- Closes the top of a breaker pole's arc chute, lets the arc's gas out upward and keeps the gas filter in.
- Datum: x from the pole's middle, y back, z up.
- Rests on the chute body's top at z 358. The body has 2.3 mm pilot holes at x ±50, y 82 and 139.
- Filter: a loose 1 mm steel sheet with its top at z 357.5, x ±44.5, y 92 to 187.
- The pole's recess round it is 117 mm wide, starts at y 71 and is open at the rear, y 209.
- Two M5 screws hold the chute in the pole. The front one, at x 0, y 79, has its 10 mm washer on the chute body and must stay reachable. The rear one, at x 0, y 198, comes down from above through this part.
- Hot gas and a pressure shock at each fault, up to 100 kA.
- Make 10,500 a year.

Gas has to leave freely, yet the thin filter below must not be blown out. The cover is therefore a grid: ten slots, eight of 38 x 14 mm and the front two of 38 x 10 mm, about 5,000 mm² in all, with ribs of 5.5 mm between them. The filter lies 0.5 mm below and is thrown up against the ribs, which back it at every 19.5 mm. Its front edge, at y 92, has 3 mm of backing, because the front two slots begin only at y 95. At the full 14 mm they would begin at y 91, 1 mm before that edge; 13 mm of the sheet would then stand free before the first rib and could be bent up through the slots.

BMC insulates and, as a thermoset, doesn't soften in the hot gas. It is pressed in a mould that forms slots and counterbores from above, so they all taper downward by 0.6°.

The plate is 116 x 137 mm, 1 mm narrower than the recess, and 8 mm thick. That depth seats the four small screw heads 4 mm down and still leaves 4 mm under them. At the rear a 5.7 mm hole with a 10.6 mm counterbore takes the chute's own M5 screw, which so clamps the cover's rear edge too. A notch in the front edge leaves the other M5 screw free.

The model, in FreeCAD:

```python
"""Chute cover."""

import math

import FreeCAD as App
import Part
from FreeCAD import Vector

DRAFT = 0.6
POLE_REAR = 209
CHUTE_FLANGE = 358
VENT_TOP, VENT_HALF, VENT_FRONT = 366, 58, 72
VENT_SLOT_Y, VENT_SLOT_W, VENT_SLOT_X = [91 + 19.5 * k for k in range(5)], 14, (6, 44)
VENT_SLOT_FRONT = 95  # the front two slots begin here, to back the filter's edge at y 92
VENT_SCREWS = [(x, y) for x in (-50, 50) for y in (82, 139)]
CHUTE_SCREW_Y = (79, 198)
CHUTE_SCREW_Z = (CHUTE_FLANGE, CHUTE_FLANGE + 3)
VENT_SCREW_Z = CHUTE_FLANGE + 4


def rect(u0, u1, v0, v1, radius, z):
    """A rounded rectangle as a wire at height z."""
    corners = [
        (u1 - radius, v1 - radius, 0),
        (u0 + radius, v1 - radius, 90),
        (u0 + radius, v0 + radius, 180),
        (u1 - radius, v0 + radius, 270),
    ]
    arcs = [Part.makeCircle(radius, Vector(u, v, z), Vector(0, 0, 1), a, a + 90) for u, v, a in corners]
    edges = []
    for arc, following in zip(arcs, arcs[1:] + arcs[:1]):
        edges += [arc, Part.makeLine(arc.Vertexes[-1].Point, following.Vertexes[0].Point)]
    return Part.Wire(edges)


def prism(u0, u1, v0, v1, radius, start, end, draft=DRAFT):
    """A rounded rectangle drawn out along z, narrowing toward its end."""
    inset = abs(end - start) * math.tan(math.radians(draft))
    first = rect(u0, u1, v0, v1, radius, start)
    last = rect(u0 + inset, u1 - inset, v0 + inset, v1 - inset, radius - inset, end)
    return Part.makeLoft([first, last], True, True)


def hole(diameter, x, y, floor):
    """A round hole from the top down to its floor, narrowing toward the floor."""
    depth = VENT_TOP - floor
    inset = depth * math.tan(math.radians(DRAFT))
    return Part.makeCone(diameter / 2 - inset, diameter / 2, depth, Vector(x, y, floor))


cover = prism(-VENT_HALF, VENT_HALF, VENT_FRONT, POLE_REAR, 2, CHUTE_FLANGE, VENT_TOP)
# The notch in the front edge widens toward the top
cover = cover.cut(prism(-19, 19, 60, 86, 1, CHUTE_FLANGE, VENT_TOP, draft=-DRAFT))

openings = []
for y in VENT_SLOT_Y:
    for x0, x1 in (VENT_SLOT_X, (-VENT_SLOT_X[1], -VENT_SLOT_X[0])):
        openings.append(prism(x0, x1, max(y, VENT_SLOT_FRONT), y + VENT_SLOT_W, 1, VENT_TOP, CHUTE_FLANGE))
for x, y in VENT_SCREWS:
    openings.append(hole(3.4, x, y, CHUTE_FLANGE))
    openings.append(hole(6.5, x, y, VENT_SCREW_Z))
openings.append(hole(5.7, 0, CHUTE_SCREW_Y[1], CHUTE_FLANGE))
openings.append(hole(10.6, 0, CHUTE_SCREW_Y[1], CHUTE_SCREW_Z[1]))
for opening in openings:
    cover = cover.cut(opening)

result = cover
Part.show(result)
```
